Inside a drone's nose, a small shelf with the flight controller and radio stands over a circuit board. Four posts carry it.

- The shelf's underside lies 53 mm above the deck.
- The deck is 2 mm thick and the shelf 3 mm. Both have 4.5 mm holes in line at each post.
- M4 screws come from below and above, and reach 8 and 9 mm into the post.
- Shelf and equipment weigh about 0.3 kg. In a 17 g landing that is about 12 N on each post; allow the same sideways.
- Leads pass close by, so there must be no sharp edges.
- Yearly need: 200.

Since the screws come from both ends, the simplest post is a plain rod with a thread in each end. I use 8 mm bright bar in 6061, faced to 53 mm and tapped M4.

The threads are 12 mm deep, more than either screw reaches, so the screws clamp before they bottom. About 25 mm of solid bar remains between the drilled holes.

Sideways, 12 N at the top bends the foot with 12 × 53 = 636 N·mm. Around the M4 hole the 8 mm bar has a section modulus of about 47 mm³, so the stress is about 14 MPa. A 0.5 mm chamfer at both ends takes off the edge where leads could rub.

The model, in build123d:

```python
"""Shelf spacer."""

import math
from functools import cache
from build123d import *

PITCH = {2.5: 0.45, 3: 0.5, 4: 0.7, 5: 0.8, 6: 1, 8: 1.25}
LEAD_IN = 0.5
SPACER_LEN = 53
BAR_D = 8
Z = Vector(0, 0, 1)
CUT = Mode.SUBTRACT


def outline(points):
    """The face inside corners (x, y) or (x, y, radius)."""
    spots, runs = [Vector(p[0], p[1]) for p in points], []
    for k, p in enumerate(spots):
        r = points[k][2] if len(points[k]) > 2 else 0
        a, b = (spots[k - 1] - p).normalized(), (spots[(k + 1) % len(spots)] - p).normalized()
        half = math.radians(a.get_angle(b)) / 2
        runs.append((p + a * (r / math.tan(half)), p + (a + b).normalized() * (r / math.sin(half) - r), p + b * (r / math.tan(half))) if r else (p,))
    edges = []
    for run, after in zip(runs, runs[1:] + runs[:1]):
        if len(run) == 3:
            edges.append(Edge.make_three_point_arc(*run))
        if (after[0] - run[-1]).length > 1e-6:
            edges.append(Edge.make_line(run[-1], after[0]))
    face = Face(Wire(edges))
    return face if face.normal_at().Z > 0 else -face


def turned(points, plane=Plane.XY, mode=Mode.ADD, arc=360):
    """Revolves corners (radius, height) about the plane's normal."""
    revolve(plane * (Plane.XZ * outline(points)), Axis(plane.origin, plane.z_dir), arc, mode=mode)


def posts(d, points, way, length, mode=Mode.ADD):
    add([Solid.make_cylinder(d / 2, length, Plane(p, z_dir=way)) for p in points], mode=mode)


def holes(d, points, way, depth, mouth=0):
    """Holes from the points, with a countersink or lead-in of that diameter."""
    posts(d, points, way, depth, CUT)
    if mouth:
        add([Solid.make_cone(mouth / 2, d / 2, (mouth - d) / 2, Plane(p, z_dir=way)) for p in points], mode=CUT)


def tapped(d, points, way, depth):
    """Blind threads, drilled two and a half pitches deeper."""
    holes(d, points, way, depth)
    holes(d - PITCH[d], points, way, depth + 2.5 * PITCH[d])


def shaft_profile(d, low, high, edge=LEAD_IN, bore=0):
    r, b = d / 2, bore / 2
    return [(b, low), (r - edge, low), (r, low + edge), (r, high - edge), (r - edge, high), (b, high)]


ROD_THREAD = 12


def tapped_rod(d, length):
    with BuildPart() as rod:
        turned(shaft_profile(d, 0, length))
        tapped(4, [(0, 0, 0)], Z, ROD_THREAD)
        tapped(4, [(0, 0, length)], -Z, ROD_THREAD)
    return rod.part


@cache
def make_shelf_spacer():
    return tapped_rod(BAR_D, SPACER_LEN)


result = make_shelf_spacer()
```
